A pivoted prop holds a breaker's charged springs, and swings a few degrees between two fixed stops each time it lets go and returns. Both stops stand on a 5 mm side plate with reamed 8 mm holes; from the plate's inner face, the prop's 8 mm thickness lies between 32 and 40 mm, and it strikes the stop 66 mm from its own pivot. The closing coil throws it aside with 3.3 N m but stops pushing 3 degrees early, and the prop runs on against the stop. One stop must also anchor a light return spring of 0.8 mm wire, 8 N, whose hook lies 56.7 mm from the plate and has an eye 6.4 mm inside; make both stops alike, 1,200 a year, for -40 to +40 °C.

This is a slim cantilever with two jobs, so its diameter falls in one step from the plate outwards.

The first 40 mm are 10 mm in diameter and end level with the prop's far face, so the prop strikes full bar. Even if the coil's full 3.3 N m still acted there, 66 mm from the prop's pivot, it would press with only 50 N. At 36 mm from the plate that makes 1.8 N m, or about 35 MPa in the 8 mm seat. The knock as the prop arrives may be higher and has to be tested, so I use 42CrMo4, which is tough as well as strong.

Beyond the prop a 6 mm tail reaches out to 59.7 mm. It has to pass through the spring's 6.4 mm eye. A groove 0.5 mm deep at 56.7 mm keeps the hook in its plane. On the second stop the tail has no work, but one piece then serves both places.

The seat is 8.03 mm and is pressed into the plate up to its shoulder. All of it is turned from bright bar and blackened.

The part in build123d (millimetres):

```python
"""Prop stop. Its tail is the post for the closing pawl's spring."""

from math import acos, atan2, cos, degrees, dist, radians, sin, tan
from build123d import *

def polar(r, angle, at=(0, 0)):
    return (at[0] + r * cos(radians(angle)), at[1] + r * sin(radians(angle)))


def beside(at, angle, along, left):
    """The point so far along a direction, and so far to its left."""
    return polar(left, angle + 90, polar(along, angle, at))


def heading(a, b):
    return degrees(atan2(b[1] - a[1], b[0] - a[0])) % 360


PRESS = 0.03  # of a stud in a reamed hole
END_PLAY = 0.5
HAND = (-20, 276)
CHARGE = (62, 118)
FLAG = (8, 124)
HAND_CLOSE = -12
PLATE_T = 5
LEFT_X, RIGHT_X = 255, 398  # inner faces of the side plates
BUSH_FLANGE = 1
CAM = (-36, 122)
CAM_X = 294
CAM_T = 12
MAIN_LEVER_X = CAM_X + CAM_T / 2
RETURN_SPRING = dict(wire=0.8, outer=8, active_coils=18, free_length=30, fitted_length=43)  # 8 N
LONG_RETURN_SPRING = dict(wire=1.1, outer=9.5, active_coils=20, free_length=37, fitted_length=55)  # 23 N
HOOK_NECK_D = 2.8
HOOK_OUT = 5
SPRING_POST_D = 5
LATCH_HOOK_OUT = 6
RETURN_SPAN, LONG_RETURN_SPAN = (spring["fitted_length"] - spring["wire"] - (HOOK_NECK_D + SPRING_POST_D) / 2 for spring in (RETURN_SPRING, LONG_RETURN_SPRING))
RATCHET_X = 368
RATCHET_T = 14
RATCHET_R = 46
HOLD_TOOTH, DRIVE_TOOTH = 78, 306  # where the tooth faces stand that the pawls take
SHROUD_T = 4
DRIVE_PAWL_X = RATCHET_X + 1
HOLD_PAWL_X = RATCHET_X + SHROUD_T + 1
PAWL_T = 8
HOLD_TIP = polar(RATCHET_R - 2, HOLD_TOOTH + 3, CAM)  # the centre of its nose
DRIVE_TIP = polar(RATCHET_R - 1.3, DRIVE_TOOTH + 5, CAM)  # it rests 2 degrees further back, to be sure to drop in; a stroke feeds two teeth
HOLD_PIVOT = polar(40, 152, HOLD_TIP)
CHARGE_ARM_X = 387
CHARGE_ARM_R = 26
CHARGE_ARM_AT = 292
CHARGE_HEEL = 18
DRIVE_PIVOT = polar(CHARGE_ARM_R, CHARGE_ARM_AT, CHARGE)
FEELER_X = RATCHET_X + RATCHET_T + 1
FEELER_HEEL_T = 4
PAWL_HOOK = (28, 3)
ROLLER_W = 8
STOP_ROLLER_R = 32
PROP_X, PROP_W, PROP_HEEL = 358, 12, 26
DOG_PLAY = 6  # degrees of the hand shaft, in which the interlock rod goes into the sector before the prop is touched
PROP_SWING = HAND_CLOSE + DOG_PLAY
STOP_AT = heading(CAM, HAND) + degrees(acos(STOP_ROLLER_R / dist(CAM, HAND)))  # the stop roller, charged
PROP_AT = STOP_AT + 90
STOP_D, STOP_SEAT_D = 10, 8
PROP_STOPS = [beside(HAND, PROP_AT + swing, 66, s * (PROP_W + STOP_D) / 2) for s, swing in ((1, 0), (-1, PROP_SWING - 3))]
DOG_R = 36
CLOSING_PAWL_L = 26
CLOSING_PAWL_T = 5
CLOSING_PAWL_AT = PROP_AT + DOG_PLAY + 90
CLOSING_PIVOT = beside(HAND, CLOSING_PAWL_AT, -CLOSING_PAWL_L, -DOG_R)
CLOSING_PAWL_HOOK = polar(dist(HAND, PROP_STOPS[0]) - RETURN_SPAN, heading(HAND, PROP_STOPS[0]) - CLOSING_PAWL_AT, (CLOSING_PAWL_L, DOG_R))
LATCH = (52, 216)
LATCH_X = MAIN_LEVER_X + 12
LATCH_W = 18
LATCH_TAIL = 60
LATCH_HEEL = 24
LATCH_HEEL_AT = -20
TRIP_AT = 86
TRIP = polar(LATCH_TAIL + 0.02, TRIP_AT, LATCH)
PADDLE_T = 6
PADDLE_HUB_L = 19
HEEL_R = 16
TRIP_PADDLE_AT, CLOSE_PADDLE_AT = 171, 180 - HAND_CLOSE
COIL_PADDLE_X, FINGER_X = LEFT_X + BUSH_FLANGE + END_PLAY, PROP_X - END_PLAY - PADDLE_HUB_L
CLOSING_PAWL_X = PROP_X - END_PLAY - PADDLE_T - CLOSING_PAWL_T - 0.2
HOOK_PINS = {name: (face + side * HOOK_OUT, side, at, way) for name, face, side, at, way in [
    ("closing pawl", CLOSING_PAWL_X, -1, beside(CLOSING_PIVOT, CLOSING_PAWL_AT, *CLOSING_PAWL_HOOK), heading(HAND, PROP_STOPS[0])),
    ("hand", COIL_PADDLE_X + PADDLE_HUB_L - PADDLE_T, -1, polar(-HEEL_R, CLOSE_PADDLE_AT, HAND), 275),
    ("trip", FINGER_X + PADDLE_HUB_L, 1, polar(HEEL_R, TRIP_PADDLE_AT, TRIP), TRIP_PADDLE_AT + 90),
    ("prop", PROP_X + ROLLER_W, 1, polar(PROP_HEEL, PROP_AT - 90, HAND), PROP_AT),
    ("holding pawl", HOLD_PAWL_X + PAWL_T, 1, polar(HEEL_R, heading(HOLD_TIP, HOLD_PIVOT), HOLD_PIVOT), heading(HOLD_TIP, HOLD_PIVOT) - 60),
    ("driving pawl", DRIVE_PAWL_X, -1, beside(DRIVE_PIVOT, heading(DRIVE_PIVOT, DRIVE_TIP), *PAWL_HOOK), heading(DRIVE_PIVOT, DRIVE_TIP) - 90),
    ("charge", CHARGE_ARM_X, -1, polar(-CHARGE_HEEL, CHARGE_ARM_AT, CHARGE), 162),
    ("flag", FEELER_X + FEELER_HEEL_T, 1, polar(HEEL_R, 0, FLAG), -90)]}
LATCH_HOOK = polar(LATCH_HEEL, LATCH_HEEL_AT, LATCH)
RETURNS = {**HOOK_PINS, "latch": (LATCH_X + LATCH_W / 2 + LATCH_HOOK_OUT, 1, LATCH_HOOK, 88)}
CUT = Mode.SUBTRACT


def outline(corners):
    """A face through corners (x, y) or (x, y, radius)."""
    edges, ends = [], []
    for before, here, after in zip([corners[-1], *corners], corners, [*corners[1:], corners[0]]):
        p = Vector(here[:2])
        if len(here) < 3:
            ends.append((p, p))
            continue
        a, b = (Vector(before[:2]) - p).normalized(), (Vector(after[:2]) - p).normalized()
        half = acos(a.dot(b)) / 2
        ends.append((p + a * (here[2] / tan(half)), p + b * (here[2] / tan(half))))
        edges.append(Edge.make_three_point_arc(ends[-1][0], p + (a + b).normalized() * (here[2] / sin(half) - here[2]), ends[-1][1]))
    edges += [Edge.make_line(a[1], b[0]) for a, b in zip(ends, [*ends[1:], ends[0]]) if (a[1] - b[0]).length > 1e-6]
    return Face(Wire(edges))


def turn(profile, mode=Mode.ADD, place=Location()):
    """Revolves corners (r, z) or (r, z, radius) about z."""
    revolve(place * (Plane.XZ * outline(profile)), Axis.Z.located(place), mode=mode)


def ring(bore, outside, z0, z1, mode=Mode.ADD):
    turn([(bore / 2, z0), (outside / 2, z0), (outside / 2, z1), (bore / 2, z1)], mode)


def bar(d, z0, z1, edge=0.5):
    """A round bar, chamfered at both ends."""
    turn([(0, z0), (d / 2 - edge, z0), (d / 2, z0 + edge), (d / 2, z1 - edge), (d / 2 - edge, z1), (0, z1)])


def shouldered(d, length, seat_d, necks=(), fit=PRESS):
    """A post that goes into a plate as far as its shoulder at z = 0; each neck keeps the hook of a return spring."""
    with BuildPart() as post:
        bar(seat_d + fit, -PLATE_T, 1, 0.3)
        turn([(0, 0), (d / 2, 0), (d / 2, length - 0.3), (d / 2 - 0.3, length), (0, length)])
        for z in necks:
            ring(SPRING_POST_D, 2 * d, z - 0.75, z + 0.75, CUT)
    return post.part


def spring_post(names):
    necks = [min(abs(RETURNS[name][0] - face) for face in (LEFT_X, RIGHT_X)) for name in names]
    return shouldered(SPRING_POST_D + 1, max(necks) + 3, SPRING_POST_D, necks)


with BuildPart() as stop:
    add(shouldered(STOP_D, RIGHT_X - PROP_X, STOP_SEAT_D))
    add(spring_post(["closing pawl"]))

result = stop.part
```
